- Closes the front of a bench vacuum pump's crankcase, so that nobody can reach the turning crank. 3,000 a year.
- Datum: the shaft's axis on the crankcase's front face; x across, z up.
- To be covered: a bearing carrier's rim, 50 mm across and flush with the face; slots 22 mm wide up to z = ±27.5, then 44 mm wide up to ±38.5.
- Crankcase threads: four M6, 14 mm deep, at x and z = ±20.5.
- The shaft ends 0.65 mm behind the face.
- Housing covers above and below (z = ±53) stand 5 mm proud of the face. Nothing may project past them. Their side lips are 80.4 mm apart.
- The side covers' lips fill the sides between z = ±49.5. They reach in to x = ±33, and from z = ±33 in an arc to x = ±26 at z = 0.
- The crankcase is at air pressure, so the plate carries almost no load. Indoors, 10 to 40 °C.

The brief asks for a flat lid in a recess 5 mm deep, with an outline that fits between four covers. A laser cuts that outline without a tool, so I take S235 sheet, zinc plated.

Stock of 4.76 mm nearly fills the recess and stays 0.24 mm below the covers' ends. It also takes countersinks for M6: at 12.6 mm across and 90° they go 3 mm deep and leave a land of 1.76 mm. The screw heads then don't project.

The plate is 105.4 mm high, which leaves 0.3 mm to each housing cover. Each side is notched 0.5 mm clear of the side cover's lip. At mid-height the plate is still 51 mm wide, so it covers the carrier's 50 mm rim. Above and below the lips it runs out to the full 80 mm and closes the corners.

The inner face is plain, because the shaft's end turns only 0.65 mm behind it.

The part in OpenSCAD (millimetres):

```openscad
// End plate, drawn lying flat: y here is the brief's z (up).
// z = 0 lies on the crankcase's front face, and z points away from the crankcase.

$fn = 96;

CLEAR_6 = 6.6;
CASE_X = 40;
CASE_Z = 53;
EAR = 3;
END_PITCH = 41;
PLATE_X = 32.5;
PLATE_WAIST = 25.5;
PLATE_ARC = 33;
SINK_D = 12.6;  // ISO 15065, for M6 heads
PLATE_T = 4.76;  // stock 3/16 plate
eps = 0.01;

// The notch in each side of the end plate, which a side cover's lip fills.
module waist() {
    z = CASE_Z - EAR;
    depth = PLATE_X - PLATE_WAIST;
    r = (PLATE_ARC^2 + depth^2) / (2 * depth);
    a = asin(PLATE_ARC / r);
    steps = 64;
    polygon(concat(
        [[PLATE_X, -z], [CASE_X + eps, -z], [CASE_X + eps, z], [PLATE_X, z]],
        [for (i = [0:steps])
            let (t = a * (1 - 2 * i / steps))
            [PLATE_WAIST + r * (1 - cos(t)), r * sin(t)]]
    ));
}

// Countersunk through hole, with its head at z = 0.
module countersunk_hole(d, sink_d, depth) {
    sink = (sink_d - d) / 2;  // 90 degree countersink
    translate([0, 0, -depth - eps])
        cylinder(d = d, h = depth + 2 * eps);
    translate([0, 0, -sink])
        cylinder(r1 = d / 2, r2 = sink_d / 2 + eps, h = sink + eps);
}

difference() {
    linear_extrude(PLATE_T)
        difference() {
            square([2 * CASE_X, 2 * CASE_Z - 0.6], center = true);
            for (a = [0, 180])
                rotate(a) waist();
        }
    for (x = [-1, 1], y = [-1, 1])
        translate([x * END_PITCH / 2, y * END_PITCH / 2, PLATE_T])
            countersunk_hole(CLEAR_6, SINK_D, PLATE_T);
}
```
